Where a motor's power lead leaves its plastic cap, water jets must not get in along the jacket. This part closes the way round the lead.

- Lead: round, 7 mm across, its middle 5.5 mm above a flat aluminium face.
- Cap: an arch that is open below, 9.2 mm wide at the lead's middle, with a round top about that middle and 1° of draft on each flank. Walls at both ends leave 4.5 mm of length.
- The cap's lower edge stands 0.8 mm off the face. Silicone sealant, laid wet before the cap goes on, fills that gap beside the part and in front of its foot.
- The cap is lowered over the lead and screwed down; the part must seal on jacket, arch and flat face together.
- The lead is held against pull elsewhere.
- 0 to 40 °C outside, warmer on the motor; oil mist.
- 20,000 a year.

To seal on three surfaces at once the part has to be soft and slightly too big. It is nitrile rubber, which stands oil mist, pressed in a mould that parts at one end face.

Its outline follows the arch: a round top, 9.6 mm across, on straight flanks that run down to a flat foot 5.5 mm below the lead's middle. The arch is 9.2 mm wide at the lead's middle, so it squeezes the rubber there by 0.2 mm on each side as the cap comes down, and presses it onto the jacket. The draft leaves 0.12 mm of that at the cap's lower edge. The round top is squeezed by 0.2 mm too, which presses the foot onto the face. Below the cap's edge no wall backs the flanks; there, and at the foot's corners, the sealant closes the way.

The bore is 7 mm, the lead's own size, so the bush slides on by hand and grips only once the cap is on. That leaves 1.3 mm of rubber over the lead. The foot's two outer edges are rounded to 0.3 mm. At 4.5 mm long, the bush fills its pocket.

The model, in CadQuery:

```python
"""Power bush. Fills the cap's arch round the lead, and stands on the aluminium face with its flat foot at -y. The origin is the lead's middle, at one end of the bush."""

import cadquery as cq

POWER_LEAD_D = 7
POWER_LEAD_H = 5.5
POWER_BUSH_D = 9.6
POWER_BUSH_L = 4.5

bush = (
    cq.Workplane("XY")
    .circle(POWER_LEAD_D / 2)
    .moveTo(-POWER_BUSH_D / 2, 0)
    .threePointArc((0, POWER_BUSH_D / 2), (POWER_BUSH_D / 2, 0))
    .lineTo(POWER_BUSH_D / 2, -POWER_LEAD_H)
    .lineTo(-POWER_BUSH_D / 2, -POWER_LEAD_H)
    .close()
    .extrude(POWER_BUSH_L)
    .edges("|Z and <Y")
    .fillet(0.3)
)

result = bush
```
